- Stands out from a boom's side and carries a sample pipe and a hydraulic hose joint. Two per boom, 120 a year.
- Boom: 140 mm square tube with 10 mm corner radii.
- All positions are from the boom's axis, outwards and upwards.
- Sample pipe: Ø45 mm, along the boom at 109 out and 30 down, in a rubber grommet that needs a 51 mm hole.
- Hose joint: M16 × 1.5 bulkhead union along the boom, at 107 out and 38 up.
- Loose hoses beside the boom must be tied to the bracket's outside with straps up to 9 mm wide.
- The pipe weighs about 3 kg, shared by the two brackets. Clips at one bracket also pass on the drag of a sliding seal; allow 100 N along the boom.
- Weather and vibration.

The two lines run side by side along the boom, so a plate square to it can hold both. I cut it from 3 mm S235 by laser, with a 17 mm hole for the union and a 6 mm pilot hole for the grommet's, which is opened to 51 mm with a hole saw after folding. The model doesn't have the pilot hole yet; it still has the full 51 mm one. Between the holes 34 mm of sheet remain.

The outer edge is folded into a 45 mm flange, 145 mm from the boom's axis. It stiffens the edge just outside the large hole, where only 4.5 mm of flat sheet is left, and gives the hose straps a face. The large hole has to wait for the fold: its edge is about 8 mm from the bend line, and the press brake's die for this sheet is open for about 12 mm on each side, so a finished hole would be pulled out of round.

Two slots, 22 × 11 mm, take the straps. They measure 11 mm along the boom, the way a strap's width lies, so the widest strap has 2 mm of play, less the paint. Slots of 9 mm would leave it none, and paint would narrow them further.

The bracket is 170 mm high and is welded to the flat of the tube, about 120 mm. With 100 N acting 39 mm out from the weld, the stress is 3,900 / (120 × 3² / 6) = 22 MPa.

It is tumbled before welding, which also protects the rubber, and painted with the boom.

The model, in FreeCAD:

```python
"""Far bracket. The origin is on the boom's axis; x runs outwards, y downwards and z along the boom."""

import math

import FreeCAD as App
import Part
from FreeCAD import Vector

GROMMET_LIP = 3
FITTING_HOLE = 17
BOOM = 140
BRACKET_T = 3
BRACKET_OUT = 145
BRACKET_FLANGE = 45
BRACKET_H = 170
BRACKET_SLOT, BRACKET_SLOT_Z, BRACKET_FITTING = (22, 11), 30, (107, 38)  # a strap up to 9 wide lies with its width along the boom
SAMPLE_Y = 109
SAMPLE_Z = -30
SLEEVE_D = 45
SLEEVE_HOLE = SLEEVE_D + 2 * GROMMET_LIP
Z = Vector(0, 0, 1)
SIDES = (-1, 1)


def fold(start, end, height, t):
    """A flange folded up square from the edge start to end, with an inner radius of t; the sheet lies left of the edge."""
    run = Vector(*end) - Vector(*start)
    out = run.cross(Z).normalize()

    def at(x, z):
        return Vector(*start) + out * x + Z * z

    c = math.sqrt(0.5)
    section = Part.Wire([
        Part.Arc(at(0, 0), at(2 * t * c, 2 * t * (1 - c)), at(2 * t, 2 * t)).toShape(),
        Part.LineSegment(at(2 * t, 2 * t), at(2 * t, height)).toShape(),
        Part.LineSegment(at(2 * t, height), at(t, height)).toShape(),
        Part.LineSegment(at(t, height), at(t, 2 * t)).toShape(),
        Part.Arc(at(t, 2 * t), at(t * c, 2 * t - t * c), at(0, t)).toShape(),
        Part.LineSegment(at(0, t), at(0, 0)).toShape(),
    ])
    return Part.Face(section).extrude(run)


def bracket_fold(height):
    x = BRACKET_OUT - 2 * BRACKET_T
    return (x, -height / 2), (x, height / 2)


def slot(x, y, z, length, width, depth):
    """A slot through the flange, long in y and cut outwards from x."""
    r = width / 2
    a = length / 2 - r
    outline = Part.Wire([
        Part.LineSegment(Vector(x, y - a, z - r), Vector(x, y + a, z - r)).toShape(),
        Part.Arc(Vector(x, y + a, z - r), Vector(x, y + a + r, z), Vector(x, y + a, z + r)).toShape(),
        Part.LineSegment(Vector(x, y + a, z + r), Vector(x, y - a, z + r)).toShape(),
        Part.Arc(Vector(x, y - a, z + r), Vector(x, y - a - r, z), Vector(x, y - a, z - r)).toShape(),
    ])
    return Part.Face(outline).extrude(Vector(depth, 0, 0))


tube = BOOM
height = BRACKET_H
side = 1
sample_hole = SLEEVE_HOLE

part = Part.makeBox(BRACKET_OUT - 2 * BRACKET_T - tube / 2, height, BRACKET_T, Vector(tube / 2, -height / 2, 0))
part = part.fuse(fold(*bracket_fold(height), BRACKET_FLANGE, BRACKET_T)).removeSplitter()

cuts = [
    Part.makeCylinder(sample_hole / 2, BRACKET_T + 2, Vector(SAMPLE_Y, -side * SAMPLE_Z, -1)),
    Part.makeCylinder(FITTING_HOLE / 2, BRACKET_T + 2, Vector(BRACKET_FITTING[0], -side * BRACKET_FITTING[1], -1)),
]
for k in SIDES:
    cuts.append(slot(BRACKET_OUT - BRACKET_T, k * BRACKET_SLOT_Z, BRACKET_FLANGE * 0.6, *BRACKET_SLOT, BRACKET_T))

result = part.cut(cuts)
Part.show(result)
```
